- This shaft drives a servo's output wheel at 22:9. It passes 0.38 N·m at stall, a third of that for long spells, at 280 rpm.
- Datum: the lower bush's thrust face, heights upward.
- Lower bush: bore 1.4, 3.2 deep. Upper bush: face at 5.3, bore 1.4, 2.2 deep. Both bronze, greased.
- Output wheel: 22 teeth, module 0.3, 25°, tip Ø7.08, from 0 to 3.3, centres 4.8.
- The shaft also carries its own driving wheel, hardened, from 3.4 to 5.25. The wheel's hole is cut to suit the shaft and can't be ground. Its mesh, on the side away from the output wheel, adds 138 N.
- Side walls are 3.6 from the axis.
- 4,000 a year.

The tooth force is the highest on any pinion of the train: 0.38 / 0.00122 = 311 N. So the nine teeth are hobbed on a solid shaft of 16MnCr5, case-hardened, with a profile shift of 0.75 that thickens their roots. They are 3.61 across and 3.4 long, the full width of the output wheel.

Above them the same teeth are ground down to 3.00 over 1.85 mm. The driving wheel is pressed on there, and its hole takes the torque on the flanks.

The journals are 1.38 across and 2.1 long, ground after hardening. Their shoulders stand 5.25 apart between bushes 5.3 apart, so the end play is 0.05.

Both meshes push the same way, and the lower journal takes up to about 230 N at stall. With that load at mid-length, the shoulder bends at 230 x 1.05 / 0.258, or about 940 MPa. Its fillet of 0.1 raises that about 1.9 times at the surface, to some 1,800 MPa. That is little reserve at stall; the long load brings a third of it.

CAD program (CadQuery, mm):

```python
"""Fourth pinion. z = 0 is the end of its lower journal, 2.1 below the lower bush's thrust face."""

from math import acos, atan2, cos, hypot, pi, radians, sin, tan
import cadquery as cq

LEAD_IN, EDGE = 0.3, 0.1  # at mouths and ends

MODULE, TEETH, SHIFT, TIP_D = 0.3, 9, 0.75, 3.61
BACKLASH, PRESSURE = 0.006, 25
ROOT_D = MODULE * (TEETH - 2.5 + 2 * SHIFT)
ROOT_BLEND = 0.3  # the tip radius of the basic rack, in modules
FACES, WHEEL_GAP = {3: 1.85, 4: 3.3}, 0.1
STUB = 3
BUSH_BORE = 1.4
JOURNAL_PLAY = 0.02
JOURNAL_D = BUSH_BORE - JOURNAL_PLAY
JOURNAL_LONG = 2.1
TEETH_TOP = JOURNAL_LONG + FACES[4] + WHEEL_GAP
GEAR_TOP = TEETH_TOP + FACES[3]
TOP = GEAR_TOP + JOURNAL_LONG


def polar(r, angle):
    return r * cos(angle), r * sin(angle)


def teeth(over=0.0):
    """The outline of a spur gear with a tooth on +x, over larger across its tips: involute flanks, and the roots that the basic rack rolls out."""
    pressure, pitch_r, step = radians(PRESSURE), MODULE * TEETH / 2, 2 * pi / TEETH
    base_r, root_r, tip_r = pitch_r * cos(pressure), ROOT_D / 2, (TIP_D + over) / 2
    thick = MODULE * (pi / 2 + 2 * SHIFT * tan(pressure)) - BACKLASH
    blend = ROOT_BLEND * MODULE
    sunk = pitch_r - root_r - blend
    aside = thick / 2 + sunk * tan(pressure) + blend / cos(pressure)

    def on_root(slope):
        along = sunk / tan(slope)
        u, v = along + blend * cos(slope), pitch_r - sunk - blend * sin(slope)
        return hypot(u, v), (aside + along) / pitch_r - atan2(u, v)

    def on_flank(r):
        roll = acos(base_r / r)
        return r, thick / (2 * pitch_r) + tan(pressure) - pressure - tan(roll) + roll

    root = [on_root(pressure + (pi / 2 - pressure) * t) for t in (0, 0.2, 0.55)]
    flank = [root[0], *[on_flank(root[0][0] + (tip_r - root[0][0]) * t) for t in (0.2, 0.55, 1)]]
    gap = [*root, (root_r, step / 2), *[(r, step - a) for r, a in root[::-1]]]

    outline = cq.Workplane("XY").moveTo(*polar(flank[0][0], -flank[0][1]))
    for mid in (k * step for k in range(TEETH)):
        outline = (
            outline
            .spline([polar(r, mid - a) for r, a in flank[1:]], includeCurrent=True)
            .threePointArc(polar(tip_r, mid), polar(tip_r, mid + flank[-1][1]))
            .spline([polar(r, mid + a) for r, a in flank[-2::-1]], includeCurrent=True)
            .spline([polar(r, mid + a) for r, a in gap[1:]], includeCurrent=True)
        )
    return outline.close()


# The diameters and heights of the corners from the foot up: journal, teeth and stub, journal.
corners = [
    (0, 0),
    (JOURNAL_D - 2 * LEAD_IN, 0),
    (JOURNAL_D, LEAD_IN),
    (JOURNAL_D, JOURNAL_LONG),
    (TIP_D - 2 * EDGE, JOURNAL_LONG),
    (TIP_D, JOURNAL_LONG + EDGE),
    (TIP_D, TEETH_TOP - EDGE),
    (TIP_D - 2 * EDGE, TEETH_TOP),
    (STUB, TEETH_TOP),
    (STUB, GEAR_TOP - EDGE),
    (STUB - 2 * EDGE, GEAR_TOP),
    (JOURNAL_D, GEAR_TOP),
    (JOURNAL_D, TOP - LEAD_IN),
    (JOURNAL_D - 2 * LEAD_IN, TOP),
    (0, TOP),
]

# The journals are blended into their shoulders.
blank = (
    cq.Workplane("XZ")
    .polyline([(d / 2, z) for d, z in corners])
    .close()
    .revolve(360, (0, 0, 0), (0, 1, 0))
    .edges(cq.selectors.BoxSelector(
        (-BUSH_BORE, -BUSH_BORE, JOURNAL_LONG - EDGE),
        (BUSH_BORE / 2 + EDGE, BUSH_BORE / 2 + EDGE, GEAR_TOP + EDGE),
        boundingbox=True,
    ))
    .fillet(EDGE)
)

result = blank.intersect(teeth(EDGE / 4).extrude(TOP))
```
